A vortex mixer's head is carried round a small circle by a crank at up to 3,000 rpm. Head and crank together pull 290 g mm off balance toward the crank pin, enough to walk the mixer across the bench. This part turns with the crank and cancels that pull to within 20 g mm.

Datum: the pin's axis, at the hub's top face. The motor's axis lies 2.25 mm toward -x, and balance counts about it.

- The hub is 28 mm across, with two M3 threads at x = -7, y = ±8.5 mm.
- A 16 mm neck rises from the hub, concentric with the pin. The part goes on over it from above.
- A plate that circles with the head passes 6.5 mm above the hub's face. Screw heads 1.65 mm high must also clear it.
- A fixed iron guard stands 38 mm from the motor's axis.
- Damp air at 5 to 40 °C; 3,000 a year.

With only 6.5 mm of height, less 1.65 mm for the screw heads, the weight has to be dense. Steel does it at 4 mm and leaves 0.85 mm over the heads; aluminium would need nearly 12 mm for the same outline. So it is a flat S235 blank, laser cut, with the two screw holes drilled, then zinc plated against damp.

The metal is a sector on the side away from the pin, with a 28 mm radius about the pin's axis. It weighs 36 g with its centre 8.35 mm from the motor's axis: 36 x 8.35 = 301 g mm. Against 290 that leaves 11 g mm, or about 1 N at 3,000 rpm. The rim stays within 28 mm of the motor's axis, well inside the guard.

A ring as wide as the hub closes round the neck, with a 16.5 mm bore. The 3.4 mm holes let the plate shift 0.2 mm on its M3 screws, which adds about 7 g mm at worst and stays within the 20 allowed.

The model, in CadQuery:

```python
"""Counterweight. Cancels the 290 g mm of head, carrier, bearing and eccentric."""

import math

import cadquery as cq

PLATE_T = 4
HUB_D = 28
NECK_D = 16
WEIGHT_R, WEIGHT_ARC, WEIGHT_HOLES = 28, 140, [(-7, 8.5), (-7, -8.5)]

tip_x = -(WEIGHT_R + 10) * math.cos(math.radians(WEIGHT_ARC / 2))
tip_y = (WEIGHT_R + 10) * math.sin(math.radians(WEIGHT_ARC / 2))

sector = (
    cq.Workplane("XY")
    .polyline([(4, 0), (tip_x, tip_y), (-WEIGHT_R - 10, tip_y), (-WEIGHT_R - 10, -tip_y), (tip_x, -tip_y)])
    .close()
    .extrude(PLATE_T)
)
hub = cq.Workplane("XY").circle(HUB_D / 2).extrude(PLATE_T)

weight = (
    cq.Workplane("XY")
    .circle(WEIGHT_R)
    .extrude(PLATE_T)
    .intersect(sector)
    .union(hub)
    .edges("|Z")
    .filter(lambda e: abs(e.Center().y) > 1)
    .fillet(2)
)
weight = (
    weight.faces(">Z")
    .workplane(origin=(0, 0, PLATE_T))
    .hole(NECK_D + 0.5)
    .pushPoints(WEIGHT_HOLES)
    .hole(2 * 1.7)
)

result = weight
```
